- Carries the floating brush head of a floor robot. Datum: floor, midway between the drive wheels; x left, y rearward, z up, in mm.
- Hinge: 6 mm shoulders, 5 long, stand out from fixed faces at x ±53, at y −122, z 54. They run in flanged plain bearings, 8 outside, flange 1 thick.
- Equal shoulders at y −142 must limit the swing to 6° each way.
- Brush housing below: four bosses for 3.5 mm tapping screws, tops at z 70, at (±38, −89) and (±66, −1).
- Bearing block below: top at z 70, M4 threads at (93.5, −56) and (93.5, −34).
- Motor, 0.32 kg: face at x 101.5, axis at y −45, z 105.4; boss 13, two M3 threads 25 apart, level. It goes in with its pulley on and shifts 1.5 up or down to tension the belt.
- Belt pull: 80 N at x 111.
- The housing's hose spigot, 36 outside, rises at (20, −45) to z 92. The hose's 40 mm cuff covers it from z 78 up.
- 1,000 a year.

All the screwed neighbours below end at z 70, so one flat sheet can join them, and bends can reach the hinge and the motor. I laser-cut it from 1.9 mm DC01 steel and zinc-plate it.

Two ears bend down with their inner faces at x ±54.7. That leaves 1.7 mm to the fixed faces, enough for the bearings' 1 mm flanges. The 8 mm bearing holes are reamed in line after bending. The stop slots are 10.2 mm high: 6 mm for the shoulder and 20 × sin 6° = 2.1 mm each way.

A third bend raises a 44 mm wide flange for the motor. Its 13.4 mm slot is open at the top, so the motor drops in with its pulley on. Two upright slots, 6.4 mm long, give the belt its adjustment. At these slots 23.8 mm of sheet remains; the belt bends it with 80 × 8.5 = 680 N·mm, or 48 MPa.

A 46 mm hole leaves 5 mm round the hose spigot. The cuff stays 6 mm above the sheet.

The model, in build123d:

```python
"""Head frame."""

from math import radians, sin
from build123d import *

SIDES = (1, -1)  # the robot's left, its right
THIN = 1.9
CLEAR = {3: 3.4, 4: 4.5, 5: 5.5, 6: 6.6}  # clearance holes
ROLLER_Y = -45
ROLLER_D = 64
TUNNEL_X = (-104, 85.5)
HEAD_WALL = 2.5
ROLLER_Z = ROLLER_D / 2
DRIVE_X = TUNNEL_X[1] + HEAD_WALL + 0.5
DRIVE_SCREWS = [(DRIVE_X + 5, ROLLER_Y + s * 11) for s in SIDES]
HEAD_BOSSES = [(s * x, ROLLER_Y + y) for s in SIDES for x, y in ((38, -44), (66, 44))]
HEAD_Z, HEAD_PIVOT, HEAD_STOP, HEAD_SWING, HEAD_EAR_X = 70, (-122, 54), 20, 6, 54.7
BELT_CENTRES = 73.4
MOTOR_X = 101.5
MOTOR_Z = ROLLER_Z + BELT_CENTRES
MOTOR_SCREW = 12.5
HOSE_AT = (20, ROLLER_Y)
SPIGOT_D = 36
CUT = Mode.SUBTRACT


def drill(plane, points, d, depth, mode=CUT, taper=0):
    """Holes that go from the plane against its normal; with Mode.ADD, round bosses."""
    with BuildSketch(plane, mode=Mode.PRIVATE) as circles:
        with Locations(*points):
            Circle(d / 2)
    return extrude(circles.sketch, amount=-depth, taper=taper, mode=mode)


def opening(plane, points, size, depth, mode=CUT, grow=0, taper=0):
    """Rectangles (width, height, corner radius) that go from the plane against its normal."""
    with BuildSketch(plane, mode=Mode.PRIVATE) as shapes:
        with Locations(*points):
            RectangleRounded(size[0] + 2 * grow, size[1] + 2 * grow, max(size[2] + grow, 0.8))
    return extrude(shapes.sketch, amount=-depth, taper=taper, mode=mode)


def prism(plane, points, depth, mode=Mode.ADD, corner=0, rounds=(), grow=0, taper=0):
    """An outline that goes from the plane against its normal; corner rounds all its corners, rounds lists (point, radius)."""
    with BuildSketch(plane, mode=Mode.PRIVATE) as outline:
        Polygon(*points, align=None)
        if corner:
            fillet(outline.vertices(), corner)
        for point, r in rounds:
            fillet(outline.vertices().sort_by_distance((*point, 0))[0], r)
        if grow:
            offset(amount=grow)
    return extrude(outline.sketch, amount=depth, dir=-plane.z_dir, taper=taper, mode=mode)


def block(x, y, z, mode=Mode.ADD):
    """A box between two values on each axis."""
    with Locations((sum(x) / 2, sum(y) / 2, sum(z) / 2)):
        return Box(abs(x[1] - x[0]), abs(y[1] - y[0]), abs(z[1] - z[0]), mode=mode)


def level(z):
    return Plane.XY.offset(z)


def front(y):
    """A plane across y, seen from the front: x, z."""
    return Plane.XZ.offset(-y)


def flank(x):
    """A plane across x, seen from the left side: y, z."""
    return Plane.YZ.offset(x)


def folded(plane, points, t, depth, mode=Mode.ADD):
    """A strip of sheet whose middle follows the points, bent to a radius of one thickness; it goes from the plane against its normal."""
    path = [Vector(*point) for point in points]
    ways = [(b - a).normalized() for a, b in zip(path, path[1:])]
    left, right, rounds = [], [], []
    for k, point in enumerate(path):
        before, after = ways[max(k - 1, 0)], ways[min(k, len(ways) - 1)]
        across = Vector(-(before + after).Y, (before + after).X) * (t / 2 / (1 + before.dot(after)))
        left.append(tuple(point + across)[:2])
        right.append(tuple(point - across)[:2])
        if turn := round(before.cross(after).Z, 6):
            rounds += [(left[-1], t if turn > 0 else 2 * t), (right[-1], 2 * t if turn > 0 else t)]
    return prism(plane, left + right[::-1], depth, mode, rounds=rounds)


def pair(centre, dx, dy=0):
    return [(centre[0] + s * dx, centre[1] + s * dy) for s in SIDES]


with BuildPart() as p:
    top, middle, (py, pz), x = HEAD_Z + THIN, HEAD_Z + THIN / 2, HEAD_PIVOT, HEAD_EAR_X + THIN / 2
    prism(level(top), [(-76, -80), (94, -80), (94, -16), (76, 5), (-76, 5)], THIN, corner=4)
    block((-48, 48), (-108, -78), (HEAD_Z, top))
    folded(front(-108), [(-x, pz), (-x, middle), (x, middle), (x, pz)], THIN, 24)
    for face in (HEAD_EAR_X + THIN, -HEAD_EAR_X):
        nose = [(py - HEAD_STOP - 10, pz + 10), (py - HEAD_STOP - 10, pz - 10)]
        prism(flank(face), [*nose, (-98, pz - 10), (-84, pz), (-84, pz + 10)], THIN, rounds=[(c, 6) for c in nose])
    folded(front(ROLLER_Y - 22), [(90, middle), (MOTOR_X + THIN / 2, middle), (MOTOR_X + THIN / 2, MOTOR_Z + 18)], THIN, 44)
    drill(level(top), [HOSE_AT], SPIGOT_D + 10, THIN)
    drill(level(top), HEAD_BOSSES, 3.9, THIN)
    drill(level(top), DRIVE_SCREWS, CLEAR[4], THIN)
    drill(flank(60), [HEAD_PIVOT], 8, 120)
    opening(flank(60), [(py - HEAD_STOP, pz)], (7, 6 + 2 * HEAD_STOP * sin(radians(HEAD_SWING)), 3), 120)
    opening(flank(MOTOR_X + THIN), [(ROLLER_Y, MOTOR_Z + 10)], (13.4, 36.4, 6.6), THIN)  # the motor drops in with its pulley on
    opening(flank(MOTOR_X + THIN), pair((ROLLER_Y, MOTOR_Z), MOTOR_SCREW), (CLEAR[3], 6.4, 1.6), THIN)  # slots tension the belt

result = p.part
```
